In 600 grippers a year, a piston's axial stroke must become the radial stroke of three gripper jaws, 9 mm giving 6 mm, with up to 1,180 N of pull and 1,270 N of push in greased, chip-prone surroundings. Taking the jaw face as datum with the jaws closed, each jaw (0, 120, 240°) has a T-slot inclined 33.7° to the main axis, 8.8 mm wide between faces 3.57 and 6.63 mm from the datum's centre, square to the slope, with a 4.04 mm throat through a lip 2.97 mm thick. The part moves 9 mm toward the datum between a floor 16.5 mm deep and a cover 1 mm deep, passes through a 12 mm guide from 16.5 to 24.5 mm, and carries a piston whose front is at 33.5 mm and whose 12 mm seat is 2 mm deep. Less than 6.5 mm deep, the housing leaves it only three 12 mm necks along the jaws, which meet in corners 6.9 mm from the axis. The guide holds an O-ring at 21 mm. The piston carries magnets for switches, so a pin sets its angle, in a 1.6 mm hole 4.25 mm from the axis toward the jaw at 0°; its M5 screw reaches 8.2 mm into the part.

The part slides under load on small faces, so it is 16MnCr5, turned and milled in one piece with its rod, case hardened and ground.

Three arms carry T-shaped hooks 8 mm wide and 3 mm thick, which leaves 0.03 mm of play at each bearing face. The 4 mm webs have 0.04 mm in their throats, so two jaws can steady the wedge when the third meets the work first. Undercuts beside the webs give the grinding wheel a run-out.

The head lies between 10.3 and 16.2 mm deep. After 9 mm of travel it is still 0.3 mm from the cover, and drawn back it is 0.3 mm from the floor.

The rod is 11.94 mm across and ends at 35.5 mm, filling the piston's seat. An M5 thread holds the piston: 1,180 / 14.2 = 83 MPa in its screw. A pin hole beside it fixes the piston's angle.

The model, in build123d:

```python
"""Wedge."""

import math
from build123d import *

JAW_ANGLES = (0, 120, 240)
JAW_STROKE, PISTON_STROKE = 6, 9
LEAD_IN = 0.3  # half of this chamfers the thread's mouth
PITCH = {2: 0.4, 2.5: 0.45, 3: 0.5, 4: 0.7, 5: 0.8}  # ISO metric coarse
DRILL_POINT = 118
BORE_FLOOR = 24.5  # the rod is guided from 16.5 mm deep to here
ROD_D = 12
ROD_PLAY = 0.06
PISTON_Z = BORE_FLOOR + PISTON_STROKE
ROD_SEAT = 2
PISTON_SCREW = (5, 12)
ROD_TAP = 9.5
SPRING_PIN = (1.5, 5)
PIN_R = 4.25
PIN_IN_ROD = 3.7
WEDGE_ANGLE = math.degrees(math.atan(JAW_STROKE / PISTON_STROKE))  # to the main axis
WEDGE_TOP, WEDGE_FOOT = 10.3, 16.2
WEDGE_R = 17
WEDGE_LEAD = 0.8  # chamfer of the hooks' feet, which enter the jaws first
WEDGE_ROOT_R = 3.5
WEDGE_RUN_OUT = 0.3  # the bays between the arms run this far into the rod, short of its guide
HOOK_W, WEB_W = 8, 4
HOOK_BACK = 6.6  # pushes the jaw open
HOOK_T = 3
HOOK_BREAST = HOOK_BACK - HOOK_T  # pulls the jaw shut
HOOK_GAP = 3.2
ROD_END = PISTON_Z + ROD_SEAT
ROD_LEAD, ROD_LEAD_ANGLE = 0.8, 20
UNDERCUT_W = 1
UNDERCUT = 0.3


def polar(radius, angle):
    return radius * math.cos(math.radians(angle)), radius * math.sin(math.radians(angle))


def tan(angle):
    return math.tan(math.radians(angle))


def tap_drill(thread):
    return round(thread - PITCH[thread], 2)


def drill_depth(thread, depth):
    """Depth of the tap drill's full diameter under a blind thread."""
    return depth + 1.75 * PITCH[thread]


def point_length(d):
    return d / 2 / tan(DRILL_POINT / 2)


def bored(*steps, mouth=0.0, point=False):
    """What a hole takes away, along +z from its mouth; steps are (diameter, depth)."""
    first = steps[0][0] / 2
    outline, top = [(0, 0), (first + mouth, 0)], mouth
    for d, depth in steps:
        outline += [(d / 2, top), (d / 2, depth)]
        top = depth
    outline.append((0, top + point * point_length(steps[-1][0])))
    section = Wire.make_polygon([(r, 0, z) for r, z in dict.fromkeys(outline)])
    return Solid.revolve(Face(section), 360, Axis.Z)


def tapped(thread, depth):
    return bored((thread, depth), (tap_drill(thread), drill_depth(thread, depth)), mouth=LEAD_IN / 2, point=True)


def from_rear(radius, angle, z):
    """Mouth of a hole that points toward the jaw face."""
    return Pos(*polar(radius, angle), z) * Rot(180, 0, 0)


def slant(distance):
    """A face of the wedge hook: x runs down the slope toward the piston, z points away from the main axis."""
    normal = Vector(polar(1, WEDGE_ANGLE)[0], 0, -polar(1, WEDGE_ANGLE)[1])
    return Plane(origin=normal * distance, x_dir=(-normal.Z, 0, normal.X), z_dir=normal)


def near(vertices, radius, within=0.05):
    return [v for v in vertices if abs(math.hypot(v.X, v.Y) - radius) < within]


def three_arms(radius, width, root, start=0):
    """Three arms that end on one circle, blended where they meet."""
    with BuildSketch() as outline:
        with PolarLocations(radius, 3, start):
            Rectangle(2 * radius, width)
        fillet(near(outline.vertices(), width / math.sqrt(3)), root)
        Circle(radius, mode=Mode.INTERSECT)
    return outline.sketch


outline = three_arms(WEDGE_R, HOOK_W, WEDGE_ROOT_R)
with BuildPart() as wedge:
    # The turned blank: head and piston rod
    with BuildSketch(Plane.XZ):
        r = (ROD_D - ROD_PLAY) / 2
        Polygon(
            (0, WEDGE_TOP), (WEDGE_R, WEDGE_TOP), (WEDGE_R, WEDGE_FOOT - WEDGE_LEAD), (WEDGE_R - WEDGE_LEAD, WEDGE_FOOT),
            (r, WEDGE_FOOT), (r, ROD_END - ROD_LEAD), (r - ROD_LEAD * tan(ROD_LEAD_ANGLE), ROD_END), (0, ROD_END), align=None,
        )
    revolve(axis=Axis.Z)
    # Three bays leave the arms
    with BuildSketch(Plane.XY.offset(WEDGE_TOP)):
        Circle(WEDGE_R)
        add(outline, mode=Mode.SUBTRACT)
    extrude(amount=WEDGE_FOOT + WEDGE_RUN_OUT - WEDGE_TOP, mode=Mode.SUBTRACT)
    # Each arm is sloped, and an undercut groove in each flank leaves the T of the hook
    for angle in JAW_ANGLES:
        with BuildSketch(Plane(Rot(0, 0, angle) * slant(HOOK_BACK).location)):
            Rectangle(2 * WEDGE_R, 2 * HOOK_W, align=(Align.MIN, Align.CENTER))
        extrude(amount=WEDGE_R, mode=Mode.SUBTRACT)
        for web, width in ((WEB_W, HOOK_GAP), (WEB_W - 2 * UNDERCUT, UNDERCUT_W)):
            with BuildSketch(Plane(Rot(0, 0, angle) * slant(HOOK_BREAST).location)):
                Rectangle(2 * WEDGE_R, 2 * HOOK_W, align=(Align.MIN, Align.CENTER))
                Rectangle(2 * WEDGE_R, web, align=(Align.MIN, Align.CENTER), mode=Mode.SUBTRACT)
            extrude(amount=-width, mode=Mode.SUBTRACT)
    with Locations(from_rear(0, 0, ROD_END)):
        add(tapped(PISTON_SCREW[0], ROD_TAP), mode=Mode.SUBTRACT)
    with Locations(from_rear(PIN_R, 0, ROD_END)):
        add(bored((SPRING_PIN[0], PIN_IN_ROD), point=True), mode=Mode.SUBTRACT)

result = wedge.part
```
